Design the fixed block in which a robot's polishing spindle floats. Measure z backwards from its front face, on the spindle axis; 0° points away from the robot.

- Robot bracket: 66 mm from the axis. Four M10 on 52 (along z) x 100, two 8 mm dowels 100 apart, centred at z 34.
- Guide sleeve: 112 outside, its rear end at z 34. A 3 mm pin, half in the block, keys it from z 7 to 13, at 12° clockwise as seen from the front.
- Eight 10 mm pistons on radius 49.5, from 22.5°: heads move between z 42 and 60, in 5 bar air. Their 12 mm bushes fill z 34 to 42.
- Spindle: 80 diameter, tilting 4° about z 18.
- Rear stop ring and cover spigot: 97 diameter, from z 62.5.
- Cover screws: front, eight M4 on radius 60 from 22.5°; rear, twelve M3 on radius 61.5 from 0°.
- M5 air inlet and M5 breather, facing rearwards, outside the rear cover, which is 132 round.

Loads: 314 N axial; 105 N sideways, 137 mm ahead of the front face. Stay within 150 mm square and light. 200 a year.

Low weight on a robot points to 6061-T6: about 1.6 kg, against 4.5 kg in steel. At 200 a year I mill it from sawn billet, since nearly every face needs machining anyway.

The block is 132 mm square and 68 long. The 112 bore and the cylinders are cut from the front, so sleeve, bushes and pistons share one setting. At z 34 the bore narrows to 85, leaving a floor that holds the bushes. From z 44 it opens to 87.4, because the tilted spindle swings wider towards the rear: 43.2 mm from the axis at z 62.5, against 43.7 of room.

One 2.5 mm ring groove in the rear face, between two O-ring grooves, feeds all eight cylinders through 2 mm holes. The two corners away from the robot are cut 20 mm. Their flats take plugged cross-drillings that join the air inlet to the gallery and the breather to the bore.

CAD program (build123d, mm):

```python
"""Housing block."""

import math
from build123d import *

EDGE, LEAD = 0.3, 0.5  # broken edge, lead-in chamfer
POINT = 118  # drill point
REAM_STOCK, REAM_OVER = 0.2, 0.6  # a reamed hole is drilled so much smaller and deeper
PITCH = {3: 0.5, 4: 0.7, 5: 0.8, 10: 1.5}
M3_TAP, M4_TAP = (8, 10), (10, 12.5)  # depth of thread and of drill
CORD, GLAND_W, GLAND_DEEP = 1.5, 2.1, 1.15  # O-rings and their face grooves
PIN_D = 3
BLOCK_W, BLOCK_L = 132, 68
BLOCK_X = -BLOCK_L / 2
SMALL_CORNER, LARGE_CORNER = 10, 20
MOUNT_M, MOUNT_TAP, MOUNT_ALONG, MOUNT_ACROSS = 10, (15, 20), 52, 100  # 4 x M10, 15 deep
MOUNT_PIN_D, MOUNT_PIN_DEEP = 8, 8  # 2 x 8 H7 for ISO 2338 dowels
GUIDE_D, FLOOR_Z = 112, 34  # seat of the guide sleeve
THROAT_D, THROAT_L, SWING_D = 85, 10, 87.4  # room for the tilted spindle
REAR_PILOT_D, REAR_ROOM_L = 97, 5.5  # seat of the tilt stop ring and of the rear cover's spigot
FRONT_SCREWS, FRONT_SCREW_R, FRONT_SCREW_AT = 8, 60, 22.5
REAR_SCREWS, REAR_SCREW_R = 12, 61.5
PORT_M, PORT_TAP, PORT_R = 5, (5, 10), 72  # an air port in each large corner
INLET_AT, VENT_AT = -45, 45
CROSS_M = 4
CROSS_TAP = 5.2
CROSS_Z = 60
FACET_R = (BLOCK_W - LARGE_CORNER) / math.sqrt(2)
GALLERY_R, GALLERY_W, GALLERY_DEEP, FEED_D, FEED_R = 53.4, 2.5, 2.5, 2, 53.2
GALLERY_SEAL_IDS = (99, 112)
GLAND_RS = [(d + CORD) / 2 for d in GALLERY_SEAL_IDS]
KEY_L, KEY_AT = 6, 12  # pin that keys the guide sleeve
HALF = BLOCK_W / 2
BLOCK_OUTLINE = [(-HALF, SMALL_CORNER - HALF), (SMALL_CORNER - HALF, -HALF), (HALF - LARGE_CORNER, -HALF), (HALF, LARGE_CORNER - HALF),
                 (HALF, HALF - LARGE_CORNER), (HALF - LARGE_CORNER, HALF), (SMALL_CORNER - HALF, HALF), (-HALF, HALF - SMALL_CORNER)]
BLOCK_BORE = [(GUIDE_D + 2 * LEAD, 0), (GUIDE_D, LEAD), (GUIDE_D, FLOOR_Z), (THROAT_D, FLOOR_Z, EDGE), (THROAT_D, FLOOR_Z + THROAT_L),
              (SWING_D, FLOOR_Z + THROAT_L), (SWING_D, BLOCK_L - REAR_ROOM_L, EDGE), (REAR_PILOT_D, BLOCK_L - REAR_ROOM_L),
              (REAR_PILOT_D, BLOCK_L - EDGE), (REAR_PILOT_D + 2 * EDGE, BLOCK_L)]
PISTONS, PISTON_R, PISTON_AT = 8, 49.5, 22.5
CYLINDER_D, CYLINDER_L = 10, 26
BUSH_D = 12
BUSH_SEAT_L = 8
RING_X = -27
UP = (Align.CENTER, Align.CENTER, Align.MIN)


def polar(radius, angle):
    return radius * math.cos(math.radians(angle)), radius * math.sin(math.radians(angle))


def spaced(count, first=0):
    return [first + 360 * k / count for k in range(count)]


def spots(radius, angles, z=0):
    return [(*polar(radius, a), z) for a in angles]


def contour(outside, inside):
    """The half section (radius, z) between two outlines, with its corners chamfered."""
    corners = [(c[0] / 2, c[1], c[2] if len(c) > 2 else 0) for c in outside + inside[::-1]]
    points = []
    for before, (r, z, size), after in zip(corners[-1:] + corners, corners, corners[1:] + corners[:1]):
        for other in (before, after) if size else ():
            share = size / math.dist((r, z), other[:2])
            points.append((r + (other[0] - r) * share, z + (other[1] - z) * share))
        if not size:
            points.append((r, z))
    return points


def half_section(outside, inside):
    with BuildSketch(Plane.XZ, mode=Mode.PRIVATE) as sketch:
        Polygon(*contour(outside, inside), align=None)
    return sketch.sketch


def groove(bottom, z, width, toward):
    """The section of a groove, from its bottom diameter to the diameter toward which it is open."""
    return half_section([(max(bottom, toward), z), (max(bottom, toward), z + width)], [(min(bottom, toward), z), (min(bottom, toward), z + width)])


def face_groove(radius, width, z, depth):
    """The section of a groove in an end face, about its middle radius, from z toward the rear."""
    return groove(2 * radius - width, z, depth, 2 * radius + width)


def solid_to(length):
    return [(0, 0), (0, length)]


def point_height(d, angle=POINT):
    return d / 2 / math.tan(math.radians(angle / 2))


def turned_tool(outline):
    """The room of a hole along +Z with this outline, to subtract."""
    with BuildPart(mode=Mode.PRIVATE) as tool:
        revolve(half_section(outline, [(0, 0)]), Axis.Z)
    return tool.part


def drill_end(d, depth):
    return [(d, depth), (0, depth + point_height(d))]


def drilled(d, depth):
    return turned_tool([(d, 0), *drill_end(d, depth)])


def tapped(size, depths, pitch=None):
    core = size - (pitch or PITCH[size])
    return turned_tool([(size, 0), (size, depths[0]), (core, depths[0]), *drill_end(core, depths[1])])


def from_rear(places):
    return [Location(p, (180, 0, 0)) for p in places]


def from_outside(radius, angle, z):
    """A place on the outside whose +Z points at the axis."""
    return Location(Plane(origin=(*polar(radius, angle), z), x_dir=(0, 0, 1), z_dir=(*polar(-1, angle), 0)))


MOUNT_HOLES = [(y, BLOCK_L / 2 + z) for y in (-MOUNT_ACROSS / 2, MOUNT_ACROSS / 2) for z in (-MOUNT_ALONG / 2, MOUNT_ALONG / 2)]
MOUNT_PINS = [(y, BLOCK_L / 2) for y in (-MOUNT_ACROSS / 2, MOUNT_ACROSS / 2)]
PISTON_ANGLES = spaced(PISTONS, PISTON_AT)
FRONT_SCREW_ANGLES = spaced(FRONT_SCREWS, FRONT_SCREW_AT)
REAR_SCREW_ANGLES = spaced(REAR_SCREWS)
CROSS_DEPTHS = {INLET_AT: FACET_R - FEED_R + 2, VENT_AT: FACET_R - SWING_D / 2 + 0.5}
FEED_L = BLOCK_L - CROSS_Z + 0.5
KEY_HOLE_D, KEY_SLOT_L = PIN_D + 0.1, KEY_L + 0.3
KEY_DEEP = RING_X - BLOCK_X + KEY_SLOT_L
CYLINDER = [(BUSH_D + 2 * EDGE, 0), (BUSH_D, EDGE), (BUSH_D, BUSH_SEAT_L), (CYLINDER_D, BUSH_SEAT_L, LEAD), (CYLINDER_D, CYLINDER_L),
            (CYLINDER_D - REAM_STOCK, CYLINDER_L), (CYLINDER_D - REAM_STOCK, CYLINDER_L + REAM_OVER), (0, CYLINDER_L + REAM_OVER)]
MOUNT_PIN = [(MOUNT_PIN_D + 2 * EDGE, 0), (MOUNT_PIN_D, EDGE), (MOUNT_PIN_D, MOUNT_PIN_DEEP), (MOUNT_PIN_D - REAM_STOCK, MOUNT_PIN_DEEP),
             *drill_end(MOUNT_PIN_D - REAM_STOCK, MOUNT_PIN_DEEP + REAM_OVER)]

with BuildPart() as block:
    with BuildSketch():
        Polygon(*BLOCK_OUTLINE, align=None)
    extrude(amount=BLOCK_L)
    chamfer(block.edges().group_by(Axis.Z)[0] + block.edges().group_by(Axis.Z)[-1], LEAD)
    revolve(half_section(BLOCK_BORE, solid_to(BLOCK_L)), Axis.Z, mode=Mode.SUBTRACT)
    # cylinders with the seats of their bushes, and the key of the guide sleeve
    with Locations(*spots(PISTON_R, PISTON_ANGLES, FLOOR_Z)):
        add(turned_tool(CYLINDER), mode=Mode.SUBTRACT)
    with Locations(polar(GUIDE_D / 2, KEY_AT)):
        Cylinder(KEY_HOLE_D / 2, KEY_DEEP, align=UP, mode=Mode.SUBTRACT)
    # air gallery between two O-ring grooves, with a feed to each cylinder and one from the inlet
    for radius, width, depth in [(GALLERY_R, GALLERY_W, GALLERY_DEEP), *[(r, GLAND_W, GLAND_DEEP) for r in GLAND_RS]]:
        revolve(face_groove(radius, width, BLOCK_L - depth, depth), Axis.Z, mode=Mode.SUBTRACT)
    with Locations(*from_rear(spots(FEED_R, [*PISTON_ANGLES, INLET_AT], BLOCK_L))):
        add(drilled(FEED_D, FEED_L), mode=Mode.SUBTRACT)
    with Locations(*from_rear(spots(PORT_R, (INLET_AT, VENT_AT), BLOCK_L))):
        add(tapped(PORT_M, PORT_TAP), mode=Mode.SUBTRACT)
    for angle, depth in CROSS_DEPTHS.items():
        with Locations(from_outside(FACET_R, angle, CROSS_Z)):
            add(tapped(CROSS_M, (CROSS_TAP, depth)), mode=Mode.SUBTRACT)
    # cover screws
    with Locations(*spots(FRONT_SCREW_R, FRONT_SCREW_ANGLES)):
        add(tapped(4, M4_TAP), mode=Mode.SUBTRACT)
    with Locations(*from_rear(spots(REAR_SCREW_R, REAR_SCREW_ANGLES, BLOCK_L))):
        add(tapped(3, M3_TAP), mode=Mode.SUBTRACT)
    # mounting face
    with Locations(*[Location((-BLOCK_W / 2, y, z), (0, 90, 0)) for y, z in MOUNT_HOLES]):
        add(tapped(MOUNT_M, MOUNT_TAP), mode=Mode.SUBTRACT)
    with Locations(*[Location((-BLOCK_W / 2, y, z), (0, 90, 0)) for y, z in MOUNT_PINS]):
        add(turned_tool(MOUNT_PIN), mode=Mode.SUBTRACT)

result = block.part
```
